A small sign gives the type and supply voltage of a window cleaning robot, beside its power button.

Requirements:
- Three lines of 2 mm type, up to 30 mm long.
- It lies on a flat seat in the slightly crowned white ABS floor of a recess, sunk 0.4 mm at the middle and 0.2 mm at the sides. Datum: the middle of the recess's inner wall. The seat's centre is 7.5 mm from it.
- The floor is 36 mm wide at that wall and spreads by 20 degrees on each side; its two inner corners have a radius of 8 mm.
- The button's bezel, 19 mm across, is centred 30.5 mm from the wall.
- Water drips and wet fingers, 0 to 40 °C. It must not lift at the edges.
- 50,000 a year.

Three lines of 2 mm type with space between them need about 11 mm of height, and 30 mm of text with a margin makes 33 mm of width. The rounded corners decide whether that fits: 2 mm from the wall, where the label begins, the floor is about 17.7 mm wide to each side, and the label takes 16.5. It ends 13 mm from the wall, well short of the bezel at 21.

I take self-adhesive polyester film, which water doesn't swell, and cut it on a steel-rule die. At 0.5 mm it fills the seat and stands 0.1 mm above the floor at the middle and 0.3 mm at the sides, so there is little edge for a finger to catch. The corners are rounded to 0.7 mm, because a sharp one is where a film starts to peel.

CAD program (CadQuery, mm):

```python
"""Label. The origin is the middle of its underside, 7.5 mm from the recess's inner wall; x runs along that wall."""

import cadquery as cq

FILM = 0.5
LABEL_SIZE = (33, 11)

thickness = FILM

result = (
    cq.Workplane("XY")
    .rect(*LABEL_SIZE)
    .extrude(thickness)
    .edges("|Z")
    .fillet(0.7)
)
```
